- Job: the hidden body of one barrel of a pair of opera glasses. It joins two bridges, carries the lens cell and guide collar in line, and backs the outer cladding.
- Heights are from the lower bridge's top face, upwards.
- Lower bridge: recess 39.8 mm in diameter, floor at -0.5; bore 36.5 mm.
- Objective cell: M36 x 0.5 spigot from below, ending at 3.0, then a 34.8 mm nose up to 5.8.
- Middle bridge: underside at 26.5. Guide collar: M25 x 0.5 spigot from above, down to 23.5.
- A 22 mm draw tube moves inside, down to 11.0.
- Cladding: 1.0 mm thick plus 0.1 mm cement. Its outside runs from 41.2 mm diameter at 0 to 29.2 mm at 26.5, in two arcs of R24 and R37.5, upright at both ends. Below 4.8 its back is upright at 38.2 mm. It stops 0.1 mm short of each bridge, and flexible cement fills the gap.
- Load: 50 N along the axis, or 50 N across it at the eyecup, whose middle stands at 56.5 when drawn out. Stray light must be swallowed.
- 3,000 a year.

Two threads must share one axis, and the bore must be dark. I turn the shell from 6061-T6 tube and anodise it black.

The bore only narrows on its way up, from a 36.5 mm mouth to the 25 mm neck. Both threads can therefore be cut from the large end in one chucking. The neck thread gets 1.1 mm of extra length for run-out.

The outside follows the cladding 1.1 mm under its face, and stands upright at 38 mm behind the thick lower end. That leaves 1 mm of wall outside each thread. The thinnest place is the plain mouth, 0.75 mm; 50 N on its 88 mm² is under 1 MPa. 50 N across the eyecup, 57 mm above the foot's end, strains it more: 2,850 Nmm on a section modulus of 800 mm³ is 3.6 MPa, even if one barrel takes it all. 6061-T6 yields at about 275 MPa.

The foot reaches down to -0.5, onto the recess floor, and the neck up to the middle bridge, while the cladding stops 0.1 mm short of both bridges. The bridges therefore clamp metal, and the cladding carries none of the clamping force. Around the foot, 0.9 mm stays free to the recess wall.

The model, in CadQuery:

```python
"""Barrel shell."""

from math import atan, cos, sin, sqrt
import cadquery as cq

PLATE = 3
CELL_H = 4.2
BARREL_H = 26.5
Z_BARREL = CELL_H + PLATE
PILOT = 0.5
SEAM = 0.1  # between pieces of pearl and at the staves' ends: filled by the cement, and buffed flush
GATE_ROOM = 0.6  # over a hidden gate of the pearl, for its vestige
FINE = 0.5  # pitch of the metric fine threads
CELL_M = 36
COLLAR_M = 25
ENGAGED = 3  # length of a spigot in its thread
THREADED = ENGAGED + FINE
RELIEF = 1.1  # width of a thread's relief or run-out


def core(thread, pitch=FINE):
    """Radius of the bore that takes a thread."""
    return (thread - pitch) / 2


BARREL_R, NECK_R, BELLY = 20.6, 14.6, 24
SWEEP = 2 * atan((BARREL_R - NECK_R) / BARREL_H)
THROAT = BARREL_H / sin(SWEEP) - BELLY
PEARL, SHELL = 1.1, 1  # stave with its bond line, and the wall under it
HEEL = 0.5  # a stave thickens by so much toward its lower end, where it is gated
RECESS = GATE_ROOM - SEAM


def waist(depth):
    """Where the barrel's belly meets its throat, so deep under the face of the pearl."""
    belly = BELLY - depth
    return (BARREL_R - BELLY + belly * cos(SWEEP), belly * sin(SWEEP))


OBJECTIVE_EDGE = 6
Z_OBJECTIVE = 4
Z_RING = Z_OBJECTIVE + OBJECTIVE_EDGE
RING_H = 3
CELL_TOP = Z_RING + RING_H
NECK_THREAD = BARREL_H - THREADED - RELIEF

seat_r = BARREL_R - PEARL - HEEL
seat_belly = BELLY - PEARL
bore_belly = BELLY - PEARL - SHELL
mouth_r = (CELL_M + PILOT) / 2

result = (
    cq.Workplane("XZ")
    # seat of the staves, upright behind their heels
    .moveTo(seat_r, -RECESS)
    .lineTo(seat_r, sqrt(seat_belly**2 - (seat_belly - HEEL)**2))
    .radiusArc(waist(PEARL), -seat_belly)
    .radiusArc((NECK_R - PEARL, BARREL_H), THROAT + PEARL)
    # bore, from the neck down
    .lineTo(COLLAR_M / 2, BARREL_H)
    .lineTo(COLLAR_M / 2, NECK_THREAD)
    .radiusArc(waist(PEARL + SHELL), -THROAT)
    .radiusArc((core(CELL_M), CELL_TOP - Z_BARREL), bore_belly)
    # thread for the cell, and its mouth
    .lineTo(core(CELL_M), THREADED)
    .lineTo(CELL_M / 2, THREADED)
    .lineTo(CELL_M / 2, 0)
    .lineTo(mouth_r, 0)
    .lineTo(mouth_r, -RECESS)
    .close()
    .revolve(360, (0, 0, 0), (0, 1, 0))
)
```
